Driven straight by a servo's motor, this gear wheel makes the first reduction, 5.75 to 1, and turns at 3,740 rpm with 0.12 N m at stall. The motor's pinion has 8 teeth of module 0.3, 20 degrees, shifted by +0.53, and stands 8.25 mm away, a distance that may vary by 0.05 mm because the two seats are cut from opposite sides of the case. The wheel is fixed to the end of a 12-tooth steel pinion, also module 0.3 and shifted by +0.6, whose teeth are topped there to 3.9 mm across; around it is a greased room 14.8 mm wide and 1.45 mm high, and 1,500 wheels are made each year.

The ratio sets 46 teeth. Their tips reach 14.4 mm, which leaves 0.2 mm to the room's wall.

The load is light: 0.12 N m / 6.9 mm = 17 N. On a face of 1.1 mm, with a form factor of about 0.35, that bends the teeth with some 150 MPa. 7075-T6 takes this easily and needs no hardening, which could warp so thin a disc. The blank is turned, broached and hobbed.

The teeth are thinned by 0.15 module, much more than usual. This gives about 0.05 mm of backlash, so the mesh still turns when the centres come out 0.05 mm too close. Later stages divide that play before it reaches the output.

The hole copies the pinion's topped teeth, 0.005 mm tight a side. Teeth carry the torque, where a round press fit this short could slip.

CAD program (CadQuery, mm):

```python
"""First wheel."""

import math
import cadquery as cq

PRESSURE_ANGLE, BACKLASH = 20, 0.025  # in modules, off each tooth
FIRST_BACKLASH = 0.15  # off the first wheel's teeth: the motor's bore and the centre pin's seat are cut from opposite sides


class Gear:
    def __init__(self, module, teeth, shift, addendum=1, backlash=BACKLASH):
        self.module = module
        self.teeth = teeth
        self.shift = shift
        self.addendum = addendum
        self.backlash = backlash


WHEEL_1 = Gear(0.3, 46, 0, 0.95, FIRST_BACKLASH)
PINION_1 = Gear(0.3, 12, 0.6, 0.9)
STUB_ADDENDUM, ROOT_LAND = 0.5, 0.5  # in modules: a pinion's end is topped and pressed into its wheel
STUB_PRESS = 0.005  # a side


def pitch_r(gear):
    return gear.module * gear.teeth / 2


def tip_r(gear):
    return pitch_r(gear) + gear.module * (gear.addendum + gear.shift)


def root_r(gear):
    return pitch_r(gear) - gear.module * (1.25 - gear.shift)


def base_r(gear):
    return pitch_r(gear) * math.cos(math.radians(PRESSURE_ANGLE))


def stub_r(gear):
    return pitch_r(gear) + gear.module * STUB_ADDENDUM


WHEEL_1_W = 1.1


def polar(r, degrees):
    return (r * math.cos(math.radians(degrees)), r * math.sin(math.radians(degrees)))


def half_tooth(gear, r):
    """Half the angle that a tooth takes up at radius r, in degrees."""
    involute = lambda angle: math.tan(angle) - angle
    alpha = math.radians(PRESSURE_ANGLE)
    thickness = math.pi / 2 + 2 * gear.shift * math.tan(alpha) - gear.backlash
    return math.degrees(thickness / gear.teeth + involute(alpha) - involute(math.acos(min(base_r(gear) / r, 1))))


def socket_outline(pinion):
    """The corners of the toothed hole that takes a pinion's topped end, tight on roots, flanks and tips."""
    root, low, high = root_r(pinion) - STUB_PRESS, base_r(pinion), stub_r(pinion) - STUB_PRESS
    flank = [(root, 180 / pinion.teeth - math.degrees(ROOT_LAND * pinion.module / 2 / root))]
    flank += [(r, half_tooth(pinion, r) - math.degrees(STUB_PRESS / r)) for r in (low + (high - low) * k / 3 for k in range(4))]
    tooth = [(r, -a) for r, a in flank] + flank[::-1]
    return [polar(r, a + k * 360 / pinion.teeth) for k in range(pinion.teeth) for r, a in tooth]


def gear_outline(gear):
    """Involute teeth, the first one on +X."""
    root, tip, step = root_r(gear), tip_r(gear), 360 / gear.teeth
    flank = [(r, half_tooth(gear, r)) for r in (root + (tip - root) * f for f in (0, 0.15, 0.5, 1))]
    foot, top = flank[0][1], flank[-1][1]
    outline = cq.Workplane("XY").moveTo(*polar(root, -foot))
    for k in range(gear.teeth):
        middle = k * step
        outline = (
            outline
            .spline([polar(r, middle - a) for r, a in flank[1:]], includeCurrent=True)
            .threePointArc(polar(tip, middle), polar(tip, middle + top))
            .spline([polar(r, middle + a) for r, a in flank[-2::-1]], includeCurrent=True)
            .threePointArc(polar(root, middle + step / 2), polar(root, middle + step - foot))
        )
    return outline.close()


wheel = WHEEL_1
width = WHEEL_1_W
pinion = PINION_1

result = gear_outline(wheel).polyline(socket_outline(pinion)).close().extrude(width)
```
